- Removable lid over a film brake that sheds up to 180 W in short runs; warm air must get out, fingers must not get in.
- Datum: front left corner of the brake's sheet housing, at shelf height; X rearward, Y across, Z up.
- Housing: 300 wide, open above and behind. Its edges run level at Z 176.5 to X 83, slope to X 110.5, Z 78, then drop to the shelf.
- Two lugs with M6 threads: faces at X 110.5, Y 69 and 245, Z 20.
- Shelf: its rear edge is at X 110.5, but only at X 92 from Y 0 to 45.
- Brake fins: X 30 to 80, Y 15 to 205, top at Z 90.
- The air enters low at the housing's front.
- 150 a year, visible, painted.

One strip of 1.5 mm DC01 with two folds follows the housing's edges: a level top, a slope and an upright rear face. The folds stiffen it across the 300 mm, so it needs no frame. It lies on the edges, and its front covers the housing's front sheet.

The vents are in the slope, above and behind the fins, so air that enters low at the front crosses the fins on its way out. There are two stacks of five slots, each 70 × 5, at Y 20 to 90 and 130 to 200, which matches the fins' length. Five millimetres stops a fingertip.

Two 6.6 mm holes in the rear face meet the lugs. Both screws are reached from behind, and the lid lifts off to show the brake. The rear face ends 6 mm above the shelf. Where the shelf is cut back, a plain foot would leave a hole of 18.5 × 45 mm open from below, and a finger could reach the fins through it. So a third, short fold makes a lip there, from Y 2.5 to 53. It runs 25 mm forward, 2 mm above the shelf's level, and laps 5 mm over the shelf's edge. Laser and press brake suit 150 a year; the slots come with the outline.

The part in CadQuery (millimetres):

```python
"""Brake lid, drawn in the machine's coordinates: the brief's datum lies at X 325, Y -135, Z 584."""

import math
import cadquery as cq

THIN = 1.5
CLEAR = {3: 3.4, 4: 4.5, 5: 5.5, 6: 6.6, 8: 9, 10: 11, 12: 13.5}  # clearance holes, ISO 273
SHELF_Z = (578, 584)
HAT, HAT_Y = [(325, SHELF_Z[1] + 1), (325, 762), (409, 762), (437, 662), (437, 590)], (-135, 165)
HAT_SCREW_Z = 604
LID_SCREW_Y = (-66, 110)
LIP_X, LIP_Y, LIP_Z = 412, (-132.5, -82), SHELF_Z[1] + 2  # laps over the shelf where its rear edge is cut back to 417
VENTS, VENT_W, VENT_PITCH, VENT_Y = 5, 5, 14, [(-115, -45), (-5, 65)]

(top_x, top_z), (rear_x, rear_z), (_, foot) = HAT[2:]
run, drop = rear_x - top_x, top_z - rear_z

# Corners of the sheet's show face and of its inner face
outer = [HAT[1], HAT[2], HAT[3], (rear_x, LIP_Z), (LIP_X, LIP_Z)]
inner = [
    (HAT[1][0], top_z - THIN),
    (top_x - THIN * math.tan(math.atan2(drop, run) / 2), top_z - THIN),
    (rear_x - THIN, rear_z - THIN * math.tan(math.atan2(run, drop) / 2)),
    (rear_x - THIN, LIP_Z + THIN),
    (LIP_X, LIP_Z + THIN),
]
part = (
    cq.Workplane("XZ", origin=(0, HAT_Y[1], 0))
    .polyline(outer + inner[::-1])
    .close()
    .extrude(HAT_Y[1] - HAT_Y[0])
)

# Bends of inner radius THIN
mid_y = sum(HAT_Y) / 2
for (xo, zo), (xi, zi) in zip(outer[1:-1], inner[1:-1]):
    part = (
        part.edges(cq.selectors.NearestToPointSelector((xo, mid_y, zo)))
        .fillet(2 * THIN)
        .edges(cq.selectors.NearestToPointSelector((xi, mid_y, zi)))
        .fillet(THIN)
    )

# The foot ends higher on both sides of the lip
for y0, y1 in ((HAT_Y[0], LIP_Y[0]), (LIP_Y[1], HAT_Y[1])):
    part = part.cut(
        cq.Workplane("XY", origin=(LIP_X, y0, LIP_Z))
        .box(rear_x - LIP_X, y1 - y0, foot - LIP_Z, centered=False)
    )

# Two stacks of slots, from the height 22 upward along the slope
slots = cq.Sketch()
for y0, y1 in VENT_Y:
    slots = (
        slots.push([((y0 + y1) / 2, 22 + k * VENT_PITCH + VENT_W / 2) for k in range(VENTS)])
        .rect(y1 - y0, VENT_W)
        .reset()
    )
slots = slots.vertices().fillet(2).reset()
slope = cq.Plane(origin=(rear_x, 0, rear_z), xDir=(0, 1, 0), normal=(drop, 0, run))
part = part.cut(cq.Workplane(slope).placeSketch(slots).extrude(3, both=True))

# Screw holes in the rear
part = part.cut(
    cq.Workplane("YZ", origin=(rear_x, 0, 0))
    .pushPoints([(y, HAT_SCREW_Z) for y in LID_SCREW_Y])
    .circle(CLEAR[6] / 2)
    .extrude(2 * THIN, both=True)
)

result = part
```
